Each removable arm of a quadcopter is an aluminium tube with a 20 mm bore, and a bought three-pole motor plug must sit on its axis, its body flush with the tube's end, so that it mates blind as the arm is pushed home. The plug's body is 16 mm long and three-cornered, with flats 5.5 mm from its axis and corners rounded to 3.5; three 2.4 mm leads leave its back within 4 mm of the axis. A 3 mm locating pin enters the tube's end above one flat, reaches in to 7.7 mm from the axis and comes to rest 10 mm inside. This part holds the plug against the push of mating and the pull of parting; 120 a year.

The plug has to be centred, insulated from the tube and backed up. A printed ASA cylinder does all three, and at this volume its three-cornered pocket needs no tool.

The outside is 19.9 mm, which leaves a thin film for glue in the 20 mm bore. The pocket follows the plug with 0.1 mm all round and is 16 mm deep, so the plug's body ends flush. Behind it a 1.8 mm floor takes the push of mating, and a 9 mm hole lets the three leads through. Glue holds the plug against the pull.

The locating pin would hit a plain cylinder. A groove 3.6 wide, with its floor 7.5 mm from the axis, clears the pin's tip by 0.2 and still leaves 1.9 mm of wall over the plug's flat. It runs the full length, so it prints without a ledge. I print the part standing on its floor, with the pocket open upward. The inner end has a 0.6 chamfer to start it into the tube.

The model, in CadQuery:

```python
"""Plug carrier. Bonded into the arm's root, with its groove under the locating pin; it holds the plug on the arm's axis."""

import math

import cadquery as cq

ARM_D = 25
ARM_WALL = 2.5
MT60_BODY = (11, 3.5)
MT60_L = 16
CARRIER_PLAY = 0.1
CARRIER_WALL = 1.8
CARRIER_EYE = 9
GROOVE_W = 3.6
GROOVE_Z = 7.5
ARM_BORE = ARM_D - 2 * ARM_WALL


def mt60(size, grow=0):
    """The section of an MT60 plug, with a flat side toward y."""
    r = size[0] + 2 * grow
    corners = [(r * math.cos(math.radians(a)), r * math.sin(math.radians(a))) for a in (-90, 30, 150)]
    return cq.Sketch().polygon(corners + corners[:1]).vertices().fillet(size[1] + grow).reset()


length = MT60_L + CARRIER_WALL
plug = cq.Workplane("XY").placeSketch(mt60(MT60_BODY, CARRIER_PLAY)).extrude(MT60_L)
groove = cq.Workplane("XY", origin=(0, GROOVE_Z, 0)).box(
    GROOVE_W, ARM_BORE, length, centered=(True, False, False)
)

carrier = (
    cq.Workplane("XY")
    .circle((ARM_BORE - CARRIER_PLAY) / 2)
    .extrude(length)
    .faces(">Z")
    .chamfer(0.6)
    .cut(plug)
    .cut(groove)
    .faces(">Z")
    .workplane(origin=(0, 0, length))
    .hole(CARRIER_EYE)
)

result = carrier
```
